A prosthetic wrist is turned by the other hand and must then stay put. This sliding part locks it and is released by a push from outside.

All sizes are from the wrist's axis, with + toward the push side:
- Wheel to lock: radius 15 mm, 4 mm thick, 16 slots. Each is 3 mm wide at the rim and 1.8 mm deep, narrowing inward by 10° a flank.
- Pocket: 4.5 mm deep, clear to 18.5 mm round the axis plus 2.5 mm of travel each way.
- Guides: 11.15 mm wide on the minus side, ending at -26.5. On the plus side 13.6 mm wide to 22.4, then 9.15 mm wide out through the skin at about 30.
- A 4 mm spring, 7.5 mm long as fitted, stands on the pocket's minus end.
- Holds 2.4 N m without rattle.
- Sweat and rain; 60 a year.

The push comes from one side and the spring from the other, so the lock is a flat frame that surrounds the wheel. Its single tooth points inward on the spring's side. Pressing the button moves the tooth outward, and 2.5 mm of travel clears the 1.4 mm of engagement.

The twist gives 2,400 / 14.3 = 168 N on the tooth. At 3.2 x 4 mm its root sees 13 MPa of shear, easy for 6061-T6. The tooth has the slot's 10° flanks and stops 0.4 mm short of the bottom, so it has no play in the slot. It stays in as long as friction exceeds 0.18.

With an 11 mm tail and a 9 mm button, the play in the guides would let the locked hand rock by 0.15 / 14.3 = 0.6°. So both are cut 0.6 mm wider, at 11.6 and 9.6 mm, which is 0.45 mm more than their guides. If a guide is sintered 0.3 mm too wide and the laser cuts 0.1 mm too narrow, 0.05 mm is still left to file. After tumbling, both are filed evenly on their two sides, right up to the shoulders, until the lock slides in its own guides under the spring alone, but without shake. It then adds no play of its own.

The tail, right behind the tooth, takes the side force and never leaves its guide. It holds the spring in a notch. The button stands proud at 32.5 mm. The profile is laser-cut from 4 mm plate, then tumbled, filed to fit and clear anodised against wear and sweat.

The part in CadQuery (millimetres):

```python
"""Wrist lock."""

import math
import cadquery as cq

LEAD_IN = 0.4
WHEEL_R = 15
WHEEL_ROOT = 13.2
WHEEL_T = 4
LOCK_TRAVEL, LOCK_R, LOCK_STEM, LOCK_TOP, LOCK_SHOULDER = 2.5, 18.2, 9, 32.5, 22
LOCK_TAIL = 24
LOCK_TAIL_W = 11
LOCK_STOCK = 0.6  # on the widths of tail and button, which are filed to fit their guides
LOCK_SEAT = 19
LOCK_TOOTH, LOCK_TAPER, LOCK_SPARE = 3, 10, 0.4  # at the wheel's rim; it seats on its flanks, which lock themselves
LOCK_SPRING = (0.45, 4, 7.5, 10)


def bar(start, length, width):
    return cq.Workplane("XY", origin=(start, 0, 0)).box(length, width, WHEEL_T, centered=(False, True, False))


def slot(radius):
    return (
        cq.Workplane("XY")
        .center(LOCK_TRAVEL / 2, 0)
        .slot2D(LOCK_TRAVEL + 2 * radius, 2 * radius)
        .extrude(WHEEL_T)
    )


def lock_tooth(tip):
    flank = [(-r, LOCK_TOOTH / 2 + (r - WHEEL_R) * math.tan(math.radians(LOCK_TAPER))) for r in (tip, WHEEL_R + 1)]
    points = flank + [(x, -half) for x, half in reversed(flank)]
    return cq.Workplane("XY").polyline(points).close().extrude(WHEEL_T)


tail = bar(-LOCK_TAIL, LOCK_TAIL, LOCK_TAIL_W + LOCK_STOCK).edges("|Z and <X").chamfer(2 * LEAD_IN)
seat = bar(-LOCK_SEAT - LOCK_TAIL, LOCK_TAIL, LOCK_SPRING[1] + 0.5)  # the spring's seat
button = bar(0, LOCK_TOP, LOCK_STEM + LOCK_STOCK).edges("|Z").fillet(1.5)  # the release button

result = (
    slot(LOCK_R)
    .union(bar(0, LOCK_SHOULDER, LOCK_STEM + 4))
    .union(tail)
    .cut(seat)
    .union(button)
    .cut(slot(WHEEL_R + 0.5))
    .union(lock_tooth(WHEEL_ROOT + LOCK_SPARE))
)
```
